- Lower shell of a toy's handheld remote. It holds the cells and backs up the keys.
- Datum: on the underside, midway across and 44 mm ahead of the outline's rearmost edge; x across, y forward, z up.
- Upper shell: meets at z 11 on a supplied outline, 162 × 95 mm. Its screw posts, with 5.3 mm spigots, end at z 8.8, at (±63, 36) and (±68, −33).
- Key board: underside at z 14, screw holes at (±45, 41) and (±50, −33.5). Keys are pressed all over it.
- Two AAA cells, up to 10.5 × 44.5 mm, lie along x at y ±5.5, z 6.9. Sheet contacts stand at x −24.3 (one, 25 mm wide) and 25.2 (two, 6 mm wide), with tags up to the board at y ±5.5.
- Cell door: 53.5 × 45 × 1.3 mm, centred at x 0.45, flush below. Its two 2.3 mm tapping screws stand at (1, ±17), with thread from z 7.5 up. Round each, the door has a boss 7.4 mm across that reaches up to z 3.4.
- Infrared lamp, 5 mm, in the front edge at z 11.
- 100,000 a year; gets dropped.

One ABS moulding makes shell, cell bay and board support, so the remote needs no inner frame. The wall is 1.8 mm.

The bay opens downward and has its roof at z 12.4, which leaves 1.6 mm of plastic under the board. Two ribs with hollows of 10.6 mm diameter seat the cells from above, and two grooves hold the edges of the wide contact. Small openings in the roof pass their tags to the board. A toy's cell bay needs marks of polarity and voltage at the cells, which a plain roof would lack. So the roof has a cell's outline over each cell, 30 × 7 mm, with +, − and 1.5 V inside, sunk 0.3 mm between the two ribs: plus toward x 25.2 at y 5.5, and toward x −24.3 at y −5.5. That leaves 1.3 mm of plastic above the marks. Raised by as much, they would touch the cells, which the hollows let come within 0.2 mm of the roof.

Four bosses carry the board's screws. Six slim posts, 2.4 mm across, support it between them, so it doesn't bend under a thumb. The door's screws get pillars with a clear hole below and a 1.8 mm pilot from z 7.5, where their thread begins. Four tubes take the upper shell's spigots, which line up the seam, and the screw heads are sunk from below.

All of this draws straight up or down, so a two-plate mould does. Half of the lamp's hole is a 5.4 mm notch in the rim.

The model, in CadQuery:

```python
"""Remote bottom."""

import math
import cadquery as cq

SIDES = LEFT, RIGHT = 1, -1  # signs along x
FAR = 120  # past every wall
WALL = 1.8
RIB = 1.2
DRAFT = math.tan(math.radians(1.5))
FINE_DRAFT = math.tan(math.radians(0.6))  # bosses, ribs and bores
TUBE_D, WELL_D, SHANK_HOLE = 7.8, 5.5, 2.8
SPIGOT, SEAT = 1.2, 1.6
SMALL_BOSS_D, SMALL_PILOT_D, SMALL_HOLE = 4.8, 1.8, 2.5


def polar(r, angle, centre=(0, 0)):
    return (centre[0] + r * math.cos(math.radians(angle)), centre[1] + r * math.sin(math.radians(angle)))


def heading(a, b):
    return math.degrees(math.atan2(b[1] - a[1], b[0] - a[0]))


def both(half):
    """A symmetric outline from its half at plus."""
    return [*half, *((-a, *rest) for a, *rest in reversed(half))]


def pair(*places):
    return [(s * a, b) for a, b in places for s in SIDES]


def oblong(a0, a1, b0, b1, r=0):
    return [(a0, b0, r), (a1, b0, r), (a1, b1, r), (a0, b1, r)]


def corners(outline):
    """Each corner of an outline, the heading toward it and the turn at it."""
    found = []
    for a, p, b in zip([outline[-1], *outline], outline, [*outline[1:], outline[0]]):
        way = heading(a, p)
        found.append((p, way, (heading(p, b) - way + 180) % 360 - 180))
    return found


def grown(outline, by):
    turns = corners(outline)
    sense = math.copysign(1, sum(turn for _, _, turn in turns))
    out = []
    for p, way, turn in turns:
        q = polar(by * sense / math.cos(math.radians(turn / 2)), way + turn / 2 - 90, p)
        convex = sense * turn > 0
        out.append((*q, max(p[2] + (by if convex else -by), 0.2) if len(p) > 2 and p[2] else 0))
    return out


def contour(outline, level):
    """The wire of an outline of (x, y, corner radius)."""
    rounded = []
    for p, way, turn in corners(outline):
        r = p[2]
        back, sag = r * math.tan(math.radians(abs(turn) / 2)), r / math.cos(math.radians(turn / 2)) - r
        arc = [polar(-back, way, p), polar(sag, way + turn / 2 + math.copysign(90, turn), p), polar(back, way + turn, p)] if r else [p[:2]]
        rounded.append([cq.Vector(*q, level) for q in arc])
    edges = []
    for corner, following in zip(rounded, rounded[1:] + rounded[:1]):
        if len(corner) == 3:
            edges.append(cq.Edge.makeThreePointArc(*corner))
        if (following[0] - corner[-1]).Length > 1e-6:
            edges.append(cq.Edge.makeLine(corner[-1], following[0]))
    return cq.Wire.assembleEdges(edges)


def prism(outline, start, end, draft):
    """The outline extruded along z; it grows toward the end by draft."""
    wires = [contour(outline, start), contour(grown(outline, draft * abs(end - start)), end)]
    return cq.Workplane(obj=cq.Solid.makeLoft(wires, True))


def turned(at, steps):
    """A solid of revolution through each (level, diameter)."""
    points = [(0, steps[0][0]), *((d / 2, level) for level, d in steps), (0, steps[-1][0])]
    return cq.Workplane("XZ", origin=(*at, 0)).polyline(points).close().revolve(360, (0, 0), (0, 1))


def post(at, start, end, d, draft):
    return turned(at, [(start, d), (end, d + 2 * draft * abs(end - start))])


def bore(at, mouth, floor, d, lead=0.3, draft=FINE_DRAFT):
    """A hole with a lead-in at its mouth."""
    way = math.copysign(1, floor - mouth)
    return turned(at, [(mouth - 0.1 * way, d + 2 * lead + 0.2), (mouth + lead * way, d), (floor, d - 2 * draft * abs(floor - mouth))])


REMOTE = both([(35, -38, 1), (42, -44, 2), (70, -44, 3), (81, -30, 3), (71, 10, 2), (75, 31, 3), (63, 51, 3), (38, 51, 2), (33, 48, 1)])
REMOTE_MID, REMOTE_CHAMFER = 11, 2.5
REMOTE_SCREWS, SCREW_Z = pair((63, 36), (68, -33)), 10  # the level at which tube and boss meet
KEY_BOARD_Z = 14
KEY_BOARD_HOLES = pair((45, 41), (50, -33.5))
KEY_BOARD_POSTS = pair((38, 13), (16, 28), (19, -24))
EMITTER_D = 5.4
AAA_Z = 6.9
AAA_ROWS = (5.5, -5.5)
BAY_X, BAY_Y, BAY_ROOF, DOOR_THICK, DOOR_SCREWS = (-24.3, 25.2), 11.1, 12.4, 1.3, [(1, 17), (1, -17)]
SADDLES, SADDLE_D = (-16, 17), 10.6
MARK_WIDTH, MARK_DEPTH = 0.6, 0.3
CELL_MARK = [(-15, -3.5), (13.5, -3.5), (13.5, -1.3), (15, -1.3), (15, 1.3), (13.5, 1.3), (13.5, 3.5), (-15, 3.5)]  # its plus points along x
PLUS = [(10.8, -1.5), (10.8, -0.3), (12, -0.3), (12, 0.3), (10.8, 0.3), (10.8, 1.5), (10.2, 1.5), (10.2, 0.3), (9, 0.3), (9, -0.3), (10.2, -0.3), (10.2, -1.5)]
MINUS = oblong(-12, -9, -0.3, 0.3)
VOLTAGE = [  # 1.5 V
    [(-3.4, -2), (-3.4, 2), (-3.9, 2), (-5.1, 1), (-5.1, 0.3), (-4, 1.1), (-4, -2)],
    oblong(-2.6, -1.9, -2, -1.3),
    [(-1.2, -2), (0.7, -2), (1.2, -1.5), (1.2, 0), (0.7, 0.5), (-0.6, 0.5), (-0.6, 1.4), (1.1, 1.4), (1.1, 2), (-1.2, 2), (-1.2, -0.1), (0.6, -0.1), (0.6, -1.4), (-1.2, -1.4)],
    [(4.75, -2), (6.1, 2), (5.45, 2), (4.4, -1.1), (3.35, 2), (2.7, 2), (4.05, -2)]]
DOOR = oblong(BAY_X[0] - 2, BAY_X[1] + 2, -22.5, 22.5, 3)
STRIP = 0.3
CONTACT_X, BRIDGE_X = BAY_X[1] - STRIP, BAY_X[0] + STRIP
TAGS = [(x, y) for x in (CONTACT_X + STRIP / 2, BRIDGE_X - STRIP / 2) for y in AAA_ROWS]  # each contact is soldered into the board
DOOR_SEAT = 2.1
DOOR_BOSS = 3.4
DOOR_WAIST = (1.7, 5.4)


def remote_form(wall):
    levels = [(REMOTE_MID + bool(wall), -wall), (REMOTE_CHAMFER + 0.4 * wall, -wall - 0.2), (wall, -REMOTE_CHAMFER - 0.4 * wall)]
    wires = [contour([(*p[:2], q[2]) for p, q in zip(grown(REMOTE, by), REMOTE)], level) for level, by in levels]
    return cq.Workplane(obj=cq.Solid.makeLoft(wires, True))


def cell_bay():
    """With the grooves of the bridge and the seat of the door."""
    return [
        prism(oblong(*BAY_X, -BAY_Y, BAY_Y), BAY_ROOF, -1, FINE_DRAFT),
        prism(oblong(BAY_X[0] + 0.01, BAY_X[0] + 1.05, -BAY_Y - 1.5, BAY_Y + 1.5), BAY_ROOF - 0.05, -1, FINE_DRAFT),
        prism(grown(DOOR, 0.15), DOOR_THICK + 0.1, -1, DRAFT),
        *(post(at, DOOR_BOSS, -1, 7.7, DRAFT) for at in DOOR_SCREWS),
    ]


def cell_saddle(x):
    rib = prism(oblong(x - RIB / 2, x + RIB / 2, -BAY_Y - 0.5, BAY_Y + 0.5), BAY_ROOF + 0.5, AAA_Z + 1.5, -FINE_DRAFT)
    cells = cq.Workplane("YZ", origin=(x - RIB, 0, 0)).pushPoints([(y, AAA_Z) for y in AAA_ROWS]).circle(SADDLE_D / 2).extrude(2 * RIB)
    return rib.cut(cells)


def cell_marks(side, y):
    """Sunk in the roof over a cell whose plus points to that side: its outline, its poles and its voltage, which reads from below."""
    roof = cq.Workplane("XY", origin=(sum(SADDLES) / 2, y, BAY_ROOF - 0.1))
    depth = MARK_DEPTH + 0.1
    cell, *poles = [[(side * a, b) for a, b, *_ in outline] for outline in (CELL_MARK, PLUS, MINUS)]
    voltage = [[(-a, b) for a, b, *_ in outline] for outline in VOLTAGE]
    inside = [p[:2] for p in grown(cell, -MARK_WIDTH)]
    line = roof.polyline(cell).close().extrude(depth).cut(roof.polyline(inside).close().extrude(depth))  # only a line round the cell
    return [line, *(roof.polyline(outline).close().extrude(depth) for outline in poles + voltage)]


def make_remote_bottom():
    # bosses and ribs, trimmed within the wall
    inner = prism(oblong(BAY_X[0] - 1.4, BAY_X[1] + 1.4, -BAY_Y - 1.4, BAY_Y + 1.4, 1), KEY_BOARD_Z, 0, FINE_DRAFT)
    inner = inner.union(cq.Workplane(obj=contour(grown(DOOR, 1.4), 0)).toPending().extrude(DOOR_THICK + 1.6))
    inner = inner.union(prism(oblong(BAY_X[0] - 1.3, BAY_X[0] + 2.4, -BAY_Y - 2.9, BAY_Y + 2.9, 1), KEY_BOARD_Z - 0.2, 0, FINE_DRAFT))
    for at in DOOR_SCREWS:
        inner = inner.union(turned(at, [(0, 10.4), (4.8, 10.2), (4.8, SMALL_BOSS_D + 0.4), (KEY_BOARD_Z, SMALL_BOSS_D)]))
    for at in REMOTE_SCREWS:
        inner = inner.union(post(at, SCREW_Z, REMOTE_MID - 60, TUBE_D, FINE_DRAFT))
    for at in KEY_BOARD_HOLES:
        inner = inner.union(post(at, KEY_BOARD_Z, 0, SMALL_BOSS_D, FINE_DRAFT))
    for at in KEY_BOARD_POSTS:
        inner = inner.union(post(at, KEY_BOARD_Z, 0, 2.4, FINE_DRAFT))
    outside = cq.Workplane("XY", origin=(0, 0, REMOTE_MID)).rect(4 * FAR, 4 * FAR).extrude(-2 * FAR).cut(remote_form(WALL / 2))

    bottom = remote_form(0).cut(remote_form(WALL)).union(inner.cut(outside))

    # battery bay
    for space in cell_bay():
        bottom = bottom.cut(space)
    for x in SADDLES:
        bottom = bottom.union(cell_saddle(x))
    for side, y in zip(SIDES, AAA_ROWS):
        for mark in cell_marks(side, y):
            bottom = bottom.cut(mark)
    slots = [(x - math.copysign((0.9 - STRIP / 2) / 2, x), y) for x, y in TAGS]
    bottom = bottom.cut(cq.Workplane("XY", origin=(0, 0, BAY_ROOF - 1)).pushPoints(slots).rect(STRIP / 2 + 0.9, 3.4).extrude(FAR))

    # emitter notch
    bottom = bottom.cut(cq.Workplane("XZ", origin=(0, 44, REMOTE_MID)).circle(EMITTER_D / 2).extrude(-11))

    # screw holes
    steps = [(-0.1, WELL_D), (SPIGOT, WELL_D), (SPIGOT, SHANK_HOLE), (SPIGOT + SEAT, SHANK_HOLE), (SPIGOT + SEAT, WELL_D), (FAR, WELL_D + 2 * FINE_DRAFT * FAR)]
    for at in REMOTE_SCREWS:
        bottom = bottom.cut(turned(at, [(SCREW_Z - h, d) for h, d in steps]))
    for at in KEY_BOARD_HOLES:
        bottom = bottom.cut(bore(at, KEY_BOARD_Z, WALL + 1, SMALL_PILOT_D))
    thread = DOOR_SEAT + DOOR_WAIST[1]
    for at in DOOR_SCREWS:
        bottom = bottom.cut(turned(at, [(0, SMALL_HOLE + 0.2), (thread - 0.3, SMALL_HOLE), (thread, SMALL_PILOT_D), (KEY_BOARD_Z - 1, SMALL_PILOT_D - 0.1)]))
    return bottom


result = make_remote_bottom()
```
